One of two identical bodies of a trick yo-yo. They spin at 6,000 rpm while the string holds a ball bearing's outer ring still. Distances are from the mid-plane of the string gap, in mm.

- Bearing, centred on the plane: 6.35 bore, 12.7 outside, 4.76 wide. Its inner ring is 7.5 outside, its outer ring 10.1 inside; the shields between them are sunk 0.9 from the ends. Centre and clamp the inner ring only.
- Shared M4 axle, 10 long, reaching up to 5.3 from the plane; 800 N clamp force.
- Adhesive-backed friction ring, 19 × 14 × 1.0, its back at 3.18.
- String, 1.3 thick: inner face at 2.0 to 2.2, mouth at 7.5 or more; no way in beside the bearing.
- String pull on this body: 20 N, radial.
- Within 52 diameter and 22.5 from the plane; at most 35 g, at least 8,500 g mm² about the axis.
- Bright colours that resist sweat.
- 40,000 a year.

Low mass with high inertia calls for a light metal kept at the rim. I turn 6061-T6 bar, which runs true and takes a dyed anodising. Post, shoulder and thread come from one chucking, so they share an axis.

The 6.32 mm post slips into the bearing and is 2.1 mm high, short of the mid-plane, so two posts never meet. An 8.2 mm shoulder bears on the inner ring alone. A 13 mm pocket clears the outer ring by 0.15 mm, too narrow for string.

The friction ring gets a groove 19.1 × 13.8 mm and 1.1 mm deep, with rounded edges. A 44° cone then leads out to 8.7 mm from the plane.

Behind, a 33 mm cup leaves a heavy rim and a web at least 2.1 mm thick: 31 g and 9,700 g mm². The blind hole has 5.0 mm of full thread and runs deeper than the cup floor, so a hub surrounds it, with 1.6 mm behind the drill point.

CAD program (FreeCAD, mm):

```python
"""Half. Z runs from the end of the rim towards the string gap, whose mid-plane is at Z = 20.08."""

from math import radians, tan
import FreeCAD as App
import Part
from FreeCAD import Vector

BEARING_BORE = 6.35
BEARING_D = 12.7
AXLE_D = 4.0
PITCH = 0.7
PAD_D, PAD_BORE = 19.0, 14.0
PAD_T = 1.0  # with its adhesive
FACE_D, FACE_Z, FACE_EDGE_R = 22.4, 18.0, 0.5
CONE_D, LEDGE_D, LEDGE_Z, LEDGE_R = 36.2, 38.6, 11.4, 0.5
BEVEL_TOP_Z, BEVEL_FOOT_Z = 10.8, 7.0
BODY_D, CREST_R, RIM_END_D, RIM_R = 47.0, 1.0, 45.0, 1.0
POST_D, POST_H, POST_CHAMFER = BEARING_BORE - 0.03, 2.1, 0.2  # still a slip fit when anodised
SHOULDER_D, SHOULDER_SINK = 8.2, 0.3  # the ring's chamfers hide in the pockets, and the string gap is 4.16
POCKET_D, POCKET_DEPTH = BEARING_D + 0.3, 1.1
GROOVE_D, GROOVE_BORE = PAD_D + 0.1, PAD_BORE - 0.2
GROOVE_DEPTH, GROOVE_EDGE_R = PAD_T + 0.1, 0.2  # the thickest pad lies flush, between edges rounded for the string
SINK_D, TAP_DRILL_D, DRILL_POINT = 4.6, AXLE_D - PITCH, 118
THREAD_DEPTH, TAP_LEAD, DRILL_DEPTH = 5.0, 1.8, 8.0
CUP_D, CUP_WALL_Z, FLOOR_D, FLOOR_Z, CUP_R = 33.0, 9.0, 26.0, 13.5, 2.0
HUB_TOP_D, HUB_FOOT_D, HUB_Z, HUB_R = 7.0, 10.0, 9.2, 1.0
SHOULDER_Z = FACE_Z - SHOULDER_SINK
POST_Z = SHOULDER_Z + POST_H
POCKET_Z = FACE_Z - POCKET_DEPTH
TAP_DEPTH = THREAD_DEPTH + TAP_LEAD
POINT_H = TAP_DRILL_D / 2 / tan(radians(DRILL_POINT / 2))


def circular_edge(shape, d, z):
    """The edge of diameter d round the Z axis at height z."""
    for edge in shape.Edges:
        curve = edge.Curve
        if (isinstance(curve, Part.Circle)
                and abs(curve.Radius - d / 2) < 1e-4
                and abs(curve.Center.z - z) < 1e-4):
            return edge
    raise ValueError("no edge of diameter %g at height %g" % (d, z))


def revolved(*corners):
    """A solid of revolution, from corners (diameter, height, corner radius)."""
    points = [Vector(d / 2, 0, z) for d, z, _ in corners]
    section = Part.Face(Part.makePolygon(points + points[:1]))
    solid = section.revolve(Vector(0, 0, 0), Vector(0, 0, 1), 360)
    for d, z, radius in corners:
        if radius:
            solid = solid.makeFillet(radius, [circular_edge(solid, d, z)])
    return solid


# Rim, bevel, ledge, cone and inner face
half = revolved(
    (0, 0, 0), (RIM_END_D, 0, RIM_R), (BODY_D, BEVEL_FOOT_Z, CREST_R), (LEDGE_D, BEVEL_TOP_Z, 0),
    (LEDGE_D, LEDGE_Z, LEDGE_R), (CONE_D, LEDGE_Z, 0), (FACE_D, FACE_Z, FACE_EDGE_R), (0, FACE_Z, 0))

# Cup, which leaves the weight in the rim and a hub round the thread
cup = revolved(
    (0, 0, 0), (CUP_D, 0, 0), (CUP_D, CUP_WALL_Z, CUP_R), (FLOOR_D, FLOOR_Z, CUP_R),
    (HUB_FOOT_D, FLOOR_Z, HUB_R), (HUB_TOP_D, HUB_Z, HUB_R), (0, HUB_Z, 0))
half = half.cut(cup)
half = half.makeFillet(RIM_R, [circular_edge(half, CUP_D, 0)])

# Pad groove, and the lip inside it
groove_base = Vector(0, 0, FACE_Z - GROOVE_DEPTH)
groove = Part.makeCylinder(GROOVE_D / 2, GROOVE_DEPTH, groove_base).cut(
    Part.makeCylinder(GROOVE_BORE / 2, GROOVE_DEPTH, groove_base))
half = half.cut(groove)
half = half.makeFillet(
    GROOVE_EDGE_R,
    [circular_edge(half, GROOVE_D, FACE_Z), circular_edge(half, GROOVE_BORE, FACE_Z)])

# Pocket that clears the outer ring
half = half.cut(Part.makeCylinder(POCKET_D / 2, POCKET_DEPTH, Vector(0, 0, POCKET_Z)))

# Shoulder that clamps the inner ring
half = half.fuse(Part.makeCylinder(SHOULDER_D / 2, SHOULDER_Z - POCKET_Z, Vector(0, 0, POCKET_Z)))

# Post that centres it
post = Part.makeCylinder(POST_D / 2, POST_H, Vector(0, 0, SHOULDER_Z))
post = post.makeChamfer(POST_CHAMFER, [circular_edge(post, POST_D, POST_Z)])
half = half.fuse(post)

# Blind thread for the axle
thread = revolved(
    (0, POST_Z, 0), (SINK_D, POST_Z, 0), (AXLE_D, POST_Z - (SINK_D - AXLE_D) / 2, 0),
    (AXLE_D, POST_Z - TAP_DEPTH, 0), (TAP_DRILL_D, POST_Z - TAP_DEPTH, 0),
    (TAP_DRILL_D, POST_Z - DRILL_DEPTH, 0), (0, POST_Z - DRILL_DEPTH - POINT_H, 0))
half = half.cut(thread)

result = half.removeSplitter()
Part.show(result)
```
